This part guides and seals a sliding, spinning stainless stick, 4.75 mm in diameter, where it leaves a swivelling ball. Vacuum below, air above. Datum: the ball's top flat.

- Ball: M10 × 0.75, tapped 15 mm deep, with a 12.3 mm counterbore 2 mm deep for a 10 × 1.5 mm O-ring (squeeze 20 to 25%). No air may stay trapped in the thread.
- Tilt stop at 20 degrees: a housing mouth level with the datum, 22.5 mm wide, flared at 20 degrees over 1.2 mm. The pivot is 10.5 mm below the datum. Nothing else may touch.
- Stick seals: two O-rings 4.5 × 1.5 mm, squeezed 15 to 18%, pressed from above by a 7.1 mm follower.
- The follower's nut, M10 × 0.75, needs a positive stop, with 6 mm of thread starting 1.5 mm above it.
- Side push: 15 N on the stick, up to 417 mm above the datum.
- A spanner must fit.
- 50 a year.

A stainless stick could gall in a stainless guide, so this is brass C360, turned from 9/16 in hexagon bar that gives the spanner flats for free. Guide bore and seal seat are cut in one chucking to stay in line.

The 4.8 mm bore guides the stick over about 25 mm, more than half of it inside the ball. The spigot is 13.5 mm long. Its 10 mm land squeezes the O-ring 23%, and a 1.2 mm hole from the thread relief to the bore lets trapped air out.

A round neck, 14 mm across, meets the mouth at 20 degrees in every direction. It is 4 mm high, which keeps the hexagon 0.7 mm above the housing.

The hexagon's top, at 10 mm, stops the nut. Above it are a relief and the thread. The seal seat is 7.2 mm wide and 5.5 mm deep, for 18% squeeze, with a tapered entry.

The part in build123d (millimetres):

```python
"""Gland body."""

from math import cos, radians, tan
from build123d import *

EDGE = 0.5
GLAND_THREAD = 10
RELIEF_D = 8.9
RELIEF_W = 1.5
NECK_D, NECK_H, HEX_AF, HEX_TOP, GLAND_TOP = 14, 4, 14.29, 10, 17.5  # 9/16 in hexagon bar
SPIGOT_L = 13.5
LAND_L = 2
VENT_D = 1.2  # from the thread relief into the bore, so that no air is trapped
GUIDE_BORE, PACKING_D, PACKING_H, PACKING_CONE = 4.8, 7.2, 5.5, 31
PACKING_LEAD_D = 7.9
PACKING_LEAD_H = 0.7
VENT_Z = -LAND_L - RELIEF_W / 2
PACKING_SLOPE = tan(radians(PACKING_CONE)) / 2
HEX_CORNERS = HEX_AF / cos(radians(30))
HEX_CHAMFER = (HEX_CORNERS - NECK_D) / 2 * tan(radians(30))
CUT = Mode.SUBTRACT


def disc(d, z0, z1, mode=Mode.ADD):
    with Locations((0, 0, (z0 + z1) / 2)):
        Cylinder(d / 2, z1 - z0, mode=mode)


def taper(d0, d1, z0, z1, mode=Mode.ADD):
    with Locations((0, 0, (z0 + z1) / 2)):
        Cone(d0 / 2, d1 / 2, z1 - z0, mode=mode)


def side_hole(d, z, depth):
    with Locations((depth / 2, 0, z)):
        Cylinder(d / 2, depth, rotation=(0, 90, 0), mode=CUT)


def rims(piece, d):
    """The round edges of that diameter, lowest first."""
    return piece.edges().filter_by(GeomType.CIRCLE).filter_by(lambda e: abs(2 * e.radius - d) < 0.001).sort_by(Axis.Z)


floor = GLAND_TOP - PACKING_H
with BuildPart() as gland:
    taper(NECK_D, HEX_CORNERS, NECK_H, NECK_H + HEX_CHAMFER)
    disc(HEX_CORNERS + 1, NECK_H + HEX_CHAMFER, HEX_TOP - HEX_CHAMFER)
    taper(HEX_CORNERS, NECK_D, HEX_TOP - HEX_CHAMFER, HEX_TOP)
    with BuildSketch():
        RegularPolygon(HEX_CORNERS / 2, 6)
    extrude(amount=GLAND_TOP, mode=Mode.INTERSECT)
    disc(NECK_D, 0, NECK_H)
    disc(GLAND_THREAD, -LAND_L, 0)
    disc(RELIEF_D, -SPIGOT_L, GLAND_TOP)
    disc(GLAND_THREAD, -SPIGOT_L, -LAND_L - RELIEF_W)
    disc(GLAND_THREAD, HEX_TOP + RELIEF_W, GLAND_TOP)
    chamfer([rims(gland, GLAND_THREAD)[end] for end in (0, -1)], EDGE)
    Hole(GUIDE_BORE / 2)
    disc(PACKING_D, floor, GLAND_TOP, CUT)
    taper(PACKING_D, PACKING_LEAD_D, GLAND_TOP - PACKING_LEAD_H, GLAND_TOP, CUT)
    taper(0, PACKING_D, floor - PACKING_D * PACKING_SLOPE, floor, CUT)
    with Locations(Rot(0, 0, 90)):
        side_hole(VENT_D, VENT_Z, GLAND_THREAD)

result = gland.part
```
